The tail of an ocean glider stands on a hollow boom behind the hull. This part is the boom's middle, between two titanium end fittings.

- Each fitting has a socket of 25.2 mm bore, 12 mm deep; the sockets' floors are 253 mm apart.
- The joints must be permanent and watertight.
- Motor, sensor and antenna leads are drawn through it; they need at least 18 mm clear.
- Outside: sea water at 10.1 MPa, 12.6 in the proof test. Inside: dry air.
- In recovery, 200 N pushes the tail sideways, 470 mm behind the mouth of the front socket.
- 30 a year.

Titanium grade 2 suits both demands: it welds to the titanium fittings, and bare it does not corrode in sea water. Standard tube of 25 mm outside diameter and 2 mm wall, sawn to 253 mm, enters the sockets with 0.2 mm of play.

The sideways push sizes the wall. 200 N × 470 mm = 94 N m at the front weld, and the section modulus is 770 mm³, so the stress is 122 MPa against a yield of 275. Sea pressure asks less: 10.1 × 12.5 / 2 = 63 MPa round the tube, and 79 in the proof test.

The bore is 21 mm, 3 mm more than the leads need. There are no holes or steps, so nothing weakens the tube or catches a lead.

The model, in FreeCAD:

```python
"""Boom tube."""

import FreeCAD as App
import Part
from FreeCAD import Vector

AFT_CAP_X = 564
COLLAR_END = 295
BOOM_D = 25
BOOM_BORE = 21
BOOM_STOP = 8
BOOM_L = AFT_CAP_X - COLLAR_END - 2 * BOOM_STOP


def rod(d, z0, z1):
    return Part.makeCylinder(d / 2, z1 - z0, Vector(0, 0, z0))


tube = rod(BOOM_D, 0, BOOM_L).cut(rod(BOOM_BORE, 0, BOOM_L))

result = tube
Part.show(result)
```
